A small brushed motor stands on a 1.5 mm polycarbonate deck and is held from below by two screws. Their heads would dig into the plastic. This part goes between heads and deck. Heights are measured down from the deck's underside, on the motor's axis.

- Screws: two countersunk M2 × 4, heads 3.8 mm across, 6 mm either side of the axis, tightened to 0.1 N m.
- The motor's tapped end wall is 1.5 mm thick and rests on the deck's top; the screws should use all of it and not pass it.
- The motor's boss, 6.15 mm across, sticks out 0.1 mm below the deck.
- A spinning hub, 10 mm across, starts 1.9 mm down. Nothing may touch it.
- Indoors, dry. One a year.

At 0.1 N m an M2 screw pulls about 0.1 / (0.2 × 0.002) = 250 N. Under a bare head that is some 37 MPa on the polycarbonate. Spread over a 19 × 12 mm plate with round ends, the two screws together press with about 3 MPa.

The screw length settles the thickness: 4 − 1.5 of deck − 1.5 of thread leaves 1 mm. That also keeps the plate 0.9 mm clear of the hub. The heads must be flush, because they lie partly over the hub's edge. A standard M2 head has a blunt rim 3.8 mm across, but its cone, carried on to the top of the head, measures 4.4 mm, so the 90 degree countersinks open to 4.4 mm. At 3.8 mm they would leave a full-size head (4.4 − 3.8) / 2 = 0.3 mm proud, 0.6 mm from the hub, and its screw would get 1.2 mm of thread instead of 1.5. At 4.4 mm they are (4.4 − 2.4) / 2 = 1 mm deep, just the thickness of the sheet, and run out at the 2.4 mm holes. The last 0.2 mm of the head's cone reaches into the deck's own 2.4 mm screw holes and is no wider than they are.

The 6.5 mm centre hole clears the boss, so the deck alone centres the motor. Aluminium 5052 sheet is laser-cut, then drilled and countersunk in a jig.

The model, in build123d:

```python
"""Motor plate."""

from build123d import *

MOTOR_SCREW_Y = 6
MOTOR_PLATE_L, MOTOR_PLATE_W, MOTOR_PLATE_T, MOTOR_PLATE_HOLE = 19, 12, 1, 6.5  # spreads the screws' load on the polycarbonate
MOTOR_SCREW_SINK = 4.4  # the M2 head's cone, carried on past its blunt 3.8 rim to the top
M2_HOLE = 2.4


def motor_plate_sketch():
    with BuildSketch(mode=Mode.PRIVATE) as plate:
        SlotOverall(MOTOR_PLATE_L, MOTOR_PLATE_W, rotation=90)
        Circle(MOTOR_PLATE_HOLE / 2, mode=Mode.SUBTRACT)
    return plate.sketch


outline = motor_plate_sketch()
with BuildPart() as plate:
    extrude(outline, MOTOR_PLATE_T, dir=(0, 0, 1))
    with Locations(*[(0, s * MOTOR_SCREW_Y, MOTOR_PLATE_T) for s in (1, -1)]):
        CounterSinkHole(M2_HOLE / 2, MOTOR_SCREW_SINK / 2, 2 * MOTOR_PLATE_T, 90)  # the countersink takes the sheet's whole thickness

result = plate.part
```
